- The part is the front cover plate of a wire-tying head's jaws. It clamps the jaw pieces, is the lid of the groove that guides the wire, and shields a rotating tool.
- X across, Y toward the cables, Z forward; zero on the tool's axis, at the front edge of the housing that takes the plate's legs.
- Jaw pieces end at Z 3. The wire, 0.85 mm of galvanised iron, slides under the plate at 1.9 m/s.
- Tool: 15 mm across, Y -1.9 to 20.1. Cables must stop at least 5 mm ahead of it, and press with 50 N on this plate and its rear partner.
- Bearing walls within X ±11 rise through the plate's plane from Y -26 to -3.5. The front bearing's flange, 18 mm across on the tool's axis, stands out to Y -2.4.
- Wire groove to be covered from (-25, -12) to (-44, 55).
- The right jaw thickens beyond the line (12, 25.5) to (32.5, 2.5).
- M3 screws: (-20, 12), (-40, 21.5), (-20, -7), (-20.3, -20.75), (-31, -20.75), (16, -20.5), (28.5, -13.5), (-34, -7), (23.5, -7).
- 1,000 a year, outdoors.

Wire rubbing at 1.9 m/s would in time groove mild steel, so the plate is 450 HB wear steel, 1.5 mm thick, phosphated and oiled against rust. Phosphate alone would not last outdoors, so the oil must be renewed in use. Laser and press brake suit the volume. But the ridge's opposite bends lie only 8 mm apart, and a V die for this steel is about ten times the thickness wide, 15 mm, so its shoulder would land in the next bend. The ridge needs an offset tool of its own.

A flat plate at Z 3 would cut into the tool, whose radius is 7.5. Four bends raise a ridge 7 mm high with 60° sides over it. The nearest gap to the tool, at the sloping sides, is 2 mm. The bearing's flange reaches under the ridge's end and clears the sides by 0.56 mm. The ridge runs the whole length, so it is four straight bends with an inside radius of 3 mm. That is twice the thickness, which is tight for this steel, so the bends are to be tried first.

A fork 24 mm wide, up to Y -3, clears the bearing walls. The edge that stops the cables lies at Y 25.5, 5.4 mm ahead of the tool. On the left the plate runs on to Y 55 to keep the groove shut. On the right it ends along the slanted line where the jaw thickens. All nine screw holes are 3.4 mm.

The model, in build123d:

```python
"""Front cheek. The ridge between the jaws guards the twisting head."""

import math
from build123d import *

def tan(degrees):
    return math.tan(math.radians(degrees))


NOSE_WELLS = [(-34, -7), (23.5, -7)]
M3_CLEAR = 3.4
CORE, CHEEK_T = 3, 1.5  # half the gap between the cheeks
CORNER_R = 1.5
RIDGE_FOOT, RIDGE_H, RIDGE_ANGLE, BEND_R = 9.3, 7, 60, 2 * CHEEK_T
ROOT_Y, ROOT_LEFT, ROOT_RIGHT, FORK, FORK_Y, FORK_R = -24.5, -43.5, 32.5, 12, -3, 1.5  # the legs inside the housing
ROOT_KNEE = (ROOT_LEFT, -9)
THROAT_Y = 25.5
CURL_BACK = [(-45, 0), (-53.5, 51), (-52, 55)]
CURL_THROAT = [(-38, 55), (-32.5, 38.5), (-20, THROAT_Y)]
DIAGONAL = [(FORK, THROAT_Y), (ROOT_RIGHT, 2.5)]
CHEEK_SCREWS = [(-20, 12), (-40, 21.5)]
OUTLET_Y = -20.75
TRACK_SCREW, OUTLET_SCREWS, CATCH_SCREWS = (-20, -7), [(-20.3, OUTLET_Y), (-31, OUTLET_Y)], [(16, -20.5), (28.5, -13.5)]
TRACK_DOWELS, OUTLET_DOWELS = [(-40.3, -8.3), (-15, -9)], [(-37.5, OUTLET_Y), (-15, OUTLET_Y)]  # dowels: only the rear cheek has holes for them
HORN_DOWELS, CATCH_DOWELS = [(-43.5, 29.5), (-19, 5)], [(15.7, -11), (29, -21)]  # these too
DOWEL_D = 3
JAW_DOWEL_D = 4
DOWEL_ROOM = 0.2


def corners(sketch, *points):
    return [sketch.vertices().sort_by_distance((*p, 0))[0] for p in points]


def ridge_line():
    """The corners of the face of a cheek that looks toward the wire, as (X, Z)."""
    crown = RIDGE_FOOT - RIDGE_H / tan(RIDGE_ANGLE)
    return [(-60, CORE), (-RIDGE_FOOT, CORE), (-crown, CORE + RIDGE_H), (crown, CORE + RIDGE_H), (RIDGE_FOOT, CORE), (40, CORE)]


def cheek_plan(dowelled=False):
    with BuildSketch() as plan:
        with BuildLine():
            Polyline(CURL_THROAT[2], *DIAGONAL, (ROOT_RIGHT, ROOT_Y), (FORK, ROOT_Y), (FORK, FORK_Y), (-FORK, FORK_Y), (-FORK, ROOT_Y), (ROOT_LEFT, ROOT_Y), ROOT_KNEE, *CURL_BACK, CURL_THROAT[0])
            ThreePointArc(*CURL_THROAT)
        make_face()
        fillet(corners(plan, CURL_THROAT[0], *CURL_BACK[1:], (ROOT_LEFT, ROOT_Y), (ROOT_RIGHT, ROOT_Y), (FORK, ROOT_Y), (-FORK, ROOT_Y)), CORNER_R)
        fillet(corners(plan, (FORK, FORK_Y), (-FORK, FORK_Y)), FORK_R)
        with Locations(*CHEEK_SCREWS, TRACK_SCREW, *OUTLET_SCREWS, *CATCH_SCREWS, *NOSE_WELLS):
            Circle(M3_CLEAR / 2, mode=Mode.SUBTRACT)
        if dowelled:
            for places, d in ((TRACK_DOWELS + OUTLET_DOWELS, DOWEL_D), (HORN_DOWELS + CATCH_DOWELS, JAW_DOWEL_D)):
                with Locations(*places):
                    Circle((d + DOWEL_ROOM) / 2, mode=Mode.SUBTRACT)
    return plan.sketch


inner, lean = ridge_line(), CHEEK_T * tan(RIDGE_ANGLE / 2)
outer = [(x + math.copysign(lean, x), z + CHEEK_T) for x, z in inner]
with BuildPart() as cheek:
    with BuildSketch(Plane.XZ) as strip:
        Polygon(*inner, *outer[::-1], align=None)
        fillet(corners(strip, inner[2], inner[3], outer[1], outer[4]), BEND_R)
        fillet(corners(strip, inner[1], inner[4], outer[2], outer[3]), BEND_R + CHEEK_T)
    extrude(amount=60, both=True)
    extrude(cheek_plan(), amount=20, dir=(0, 0, 1), mode=Mode.INTERSECT)

result = cheek.part
```
